Two of these pieces, joined face to face, make the rear swivel wheel of a robotic lawn mower. One tool should serve for both.

- Datum: the wheel's middle plane and axis.
- Fixed axle: 8 mm steel rod, 32 mm above the ground. The wheel turns straight on it.
- Washers, 16 mm across, stand 14.3 mm to each side of the middle. A 13 mm hexagon nut outside one of them needs room to be fitted.
- The stem passes 34 mm from the axis above the wheel, and 26 mm from the middle at its side.
- Load on the whole wheel: 17 N at rest, 170 N when the mower is put down hard.
- It turns on the spot on wet turf, which it must not cut, and must keep rolling in grass.
- 120,000 halves a year.

PP suits this wheel: it runs on a steel axle without grease, doesn't mind mud, and welds well. Splitting the wheel at its middle lets each half be moulded hollow, with walls of about 3 mm.

The joint has two pins and two holes, alternating every 90° near the rim. A half turned over therefore fits its twin, and one tool makes both. The rim and the hub tube meet at the middle for welding. Hot-plate welding takes about 0.5 mm off each half, so both weld faces are moulded 0.5 mm past the middle; without that, each hub would end 0.8 mm from its washer. The pins stand 1.1 mm out of the face, and the hot plate has a pocket 2 mm deep for each, or it would melt them first. From 2 mm short of the middle the bore opens to 10.6 mm, to hold a bead that stands about 0.7 mm into it; in a plain bore the bead would rub on the axle, only 0.3 mm away. The rim's bead stands nearly 1 mm out of the tread and is trimmed flush after welding, or the wheel would turn on a ridge that can mark wet turf.

The tread is 32 mm in radius at the middle and falls away to rounded shoulders, so no edge digs in when the wheel swivels. Each half is 23 mm wide once welded, 3 mm short of the stem. Twenty narrow grooves run over the shoulder for grip.

The hub ends at 14 mm, 0.3 mm from its washer, at the bottom of a dish at least 22 mm across that gives room for washer and nut. The bore is 8.3 mm and widens slightly inward as draft.

The part in build123d (millimetres):

```python
"""Castor half. z from the wheel's middle."""

import math
from build123d import *

CASTOR_R = 32
CASTOR_W = 46
CASTOR_HUB = 14
CASTOR_RIBS = 20
STEM_D = 8
MELT = 0.5  # welding takes this off each half, down to the wheel's middle


def unit(angle, r=1.0):
    return (r * math.cos(math.radians(angle)), r * math.sin(math.radians(angle)))


def post(d, root, tip, at=(0, 0), draft=0.7):
    """A drafted boss or pin, d across at its tip."""
    high = abs(tip - root)
    return Solid.make_cone(d / 2 + high * math.tan(math.radians(draft)), d / 2, high, Plane((*at, root), z_dir=(0, 0, tip - root)))


def rib(x0, x1, y0, y1, root, tip, draft=0.6):
    """A drafted rib, as large as given at its tip."""
    (x0, x1), (y0, y1) = sorted((x0, x1)), sorted((y0, y1))
    ends = ((root, abs(tip - root) * math.tan(math.radians(draft))), (tip, 0))
    return Solid.make_loft([Wire.make_polygon([(x0 - g, y0 - g, z), (x1 + g, y0 - g, z), (x1 + g, y1 + g, z), (x0 - g, y1 + g, z)]) for z, g in ends], ruled=True)


def outline(points, radius=0):
    """A flat face through points; a third number in a point is that corner's own radius."""
    with BuildSketch() as sketch:
        add(Face(Wire.make_polygon([p[:2] for p in points])))
        for point in points:
            if r := point[2] if len(point) > 2 else radius:
                fillet(sketch.vertices().sort_by_distance((*point[:2], 0))[0], r)
    face = sketch.face()
    return face if face.normal_at().Z > 0 else -face


def prism(face, start, end, plane=Plane.XY):
    return Solid.extrude(plane.offset(start) * face, plane.z_dir * (end - start))


def around(count, radius, start=0.0, at=(0, 0)):
    return [(at[0] + x, at[1] + y) for x, y in (unit(start + 360 * k / count, radius) for k in range(count))]


r, w, bore = CASTOR_R, CASTOR_W / 2, STEM_D / 2 + 0.15
with BuildPart() as half:
    with BuildSketch(Plane.XZ):
        with BuildLine():
            # Near the middle the bore opens to hold the weld's bead
            Polyline((r - 11, w), (13, w), (11, CASTOR_HUB), (bore, CASTOR_HUB), (bore + 0.15, 2), (bore + 1.1, 2), (bore + 1.15, -MELT), (7, -MELT), (7.2, CASTOR_HUB - 3), (13.2, CASTOR_HUB - 3), (15.2, w - 3), (r - 11.5, w - 3))
            ThreePointArc((r - 11.5, w - 3), (r - 6.6, w - 5), (r - 4.4, w - 10))
            Polyline((r - 4.4, w - 10), (r - 3, 0), (r - 3, -MELT), (r, -MELT), (r, 0))
            RadiusArc((r, 0), (r - 1.6, w - 9), -70)
            ThreePointArc((r - 1.6, w - 9), (r - 4.6, w - 2.8), (r - 11, w))
        make_face()
    revolve(axis=Axis.Z)
    groove = prism(outline([(r + 1, 4), (r - 2.6, 14), (r - 6, w - 2.4), (r - 6, w + 1), (r + 1, w + 1)]), -1, 1, Plane.XZ) & rib(0, 2 * r, -0.5, 0.5, w + 2, 3, 0.8)
    add([Rot(Z=360 * k / CASTOR_RIBS) * groove for k in range(CASTOR_RIBS)], mode=Mode.SUBTRACT)
    # Pins and holes that locate the halves for welding
    add([post(1.2, 0, -1.6, at, 3) for at in around(2, r - 1.6, 45)])
    add([post(1.4, -MELT, 2, at, 3) for at in around(2, r - 1.6, -45)], mode=Mode.SUBTRACT)

result = half.part
```
